One finger switches our breaker with this part, using less than 15 N: 45° down is off, 45° up is on. Measure from its pivot axis and the case's mid-plane, with angles from straight forward, upward positive.

It turns on a 2 mm steel pin. The case front is a barrel of 6.7 mm radius, with a slot 6 mm wide on the mid-plane. Bearing faces stand 6.45 mm to either side. The slot's ends stop the handle 2.6 mm from its centre line. Outside, keep within 17.8 mm of width and 19 mm of the axis.

A link of 1.2 mm wire enters from the left, 4.7 mm from the axis, at 185° when off. Its leg ends 0.6 mm past the mid-plane, and it loads the handle with up to 25 N. On the right, a return spring surrounds the pivot. Its bore shrinks to 4.3 mm when on, and its leg needs a hold 4.6 mm out, at 105° when off. That leg lies 3.4 mm from the mid-plane. The other lies 5.5 mm from it and runs up to a post in the case, passing 2.5 mm behind the axis. A 1.9 mm lock-out pin must pass crosswise through the grip. Yearly need: 500,000.

The finger force sets the proportions. Even with the link square to its crank, 25 N x 4.7 / 11.5 mm is about 10 N at the end of the grip, so I let the grip reach 11.5 mm from the axis. It is 17.2 mm wide and ribbed.

I mould the handle in flame-retardant PA6, which also keeps the finger insulated from the mechanism. The drum is 13 mm across and 5.7 mm wide, and fills the slot with 0.15 mm of play a side. Solid, it would cool slowly and sink, so it is cored 2.1 mm deep from both sides. That leaves a 1.5 mm web and a 1.3 mm rim.

The link's hole keeps the full width in a boss. The pressure there is 25 / (1.2 x 3.45) = 6 MPa.

Hubs of 4.2 mm run out to 6.3 mm and locate the handle sideways. The right one passes inside the spring, and a 1.4 mm peg beside it takes the spring's leg. This peg ends 4.7 mm from the mid-plane: at the hub's full 6.3 mm it would strike the spring's fixed leg, 5.5 mm out, after about 12° of swing. The case's right bearing face is only 4.2 mm across, so the coil could drift over it and off so short a peg. I therefore ask the case's designer to widen that face to 5.4 mm, more than the coil's bore, before the case is made. The stem is 5.2 mm across, to meet the stops flat.

CAD program (CadQuery, mm):

```python
"""Handle, drawn pointing straight forward: x forward, y up, z to the left, which is the line side.
When on, its crank stands 23 degrees past the line of the link, so that the contact springs hold it on with 4 N at the grip."""

import math

import cadquery as cq

LINE, NEUTRAL = 1, -1
DRAFT = 0.5
PLAY = 0.15
HALF = 8.9
BULGE_R = 6.7
DRUM_R = 6.5
DRUM = 2.85
OFF = -45
GRIP_AT = 8.8
GRIP_R = 2.6
GRIP_HALF = 8.6
GRIP_BORE = 2.1
CRANK_R = 4.7
CRANK_OFF = 185
DRUM_PEG = (-4, 2.3)
PIN_BORE = 2.1
HUB_D = 4.2
HUB = 6.3
LINK_HOLE = 1.3
PEG_R = 0.7
PEG_END = 4.7  # from the mid-plane; passes under the spring's fixed leg


def polar(r, angle):
    return r * math.cos(math.radians(angle)), r * math.sin(math.radians(angle))


def rod(radius, centre=(0, 0)):
    return cq.Workplane("XY").center(*centre).circle(radius).extrude(HALF, both=True)


def cone(radius, z0, z1, centre=(0, 0), taper=DRAFT):
    """A disc of the radius at z0, drawn to z1; it narrows toward z1."""
    height = abs(z1 - z0)
    end_radius = radius - height * math.tan(math.radians(taper))
    return cq.Workplane(
        obj=cq.Solid.makeCone(
            radius, end_radius, height, cq.Vector(centre[0], centre[1], z0), cq.Vector(0, 0, z1 - z0)
        )
    )


crank = polar(CRANK_R, CRANK_OFF - OFF)

# left half of the grip: a wedge toward the drum, and a ribbed round outside
foot = GRIP_R - 0.05
tip = foot - GRIP_HALF * math.tan(math.radians(DRAFT))
grip = (
    cq.Workplane("YZ", origin=(GRIP_AT - 3, 0, 0))
    .polyline([(-foot, 0), (foot, 0), (tip, GRIP_HALF), (-tip, GRIP_HALF)])
    .close()
    .extrude(3.2)  # ends inside the ribs
    .union(cone(GRIP_R - 0.2, 0, GRIP_HALF, (GRIP_AT, 0)))
)
for angle in (-80, -40, 0, 40, 80):
    x, y = polar(GRIP_R - 0.7, angle)
    grip = grip.union(cone(0.8, 0, GRIP_HALF, (GRIP_AT + x, y)))
grip = grip.intersect(cone(GRIP_R + 0.25, 0, GRIP_HALF, (GRIP_AT, 0)))
grip = grip.cut(cone(BULGE_R + PLAY, 0, GRIP_HALF, taper=-DRAFT))

core = (
    cq.Workplane("XY", origin=(0, 0, DRUM))
    .circle(DRUM_R - 1.3)
    .extrude(2.1, both=True)
    .cut(rod(HUB_D / 2))
    .cut(rod(1.9, crank))
    .cut(rod(1.1, DRUM_PEG))
)

part = (
    cq.Workplane("XY")
    .circle(DRUM_R)
    .extrude(DRUM, both=True)
    .union(cq.Workplane("XY").box(GRIP_AT - 0.8, 2 * GRIP_R, 2 * DRUM, centered=(False, True, True)))
    .cut(core)  # cored from both sides
    .cut(core.mirror("XY"))
    .union(grip)
    .union(grip.mirror("XY"))
)
for side in (LINE, NEUTRAL):
    part = part.union(cone(HUB_D / 2, side * DRUM, side * HUB))
    part = part.cut(cone(GRIP_BORE / 2, side * GRIP_HALF, 0, (GRIP_AT, 0)))
part = part.union(cone(PEG_R, -DRUM, -PEG_END, DRUM_PEG))
part = part.cut(rod(PIN_BORE / 2)).cut(rod(LINK_HOLE / 2, crank))

result = part
```
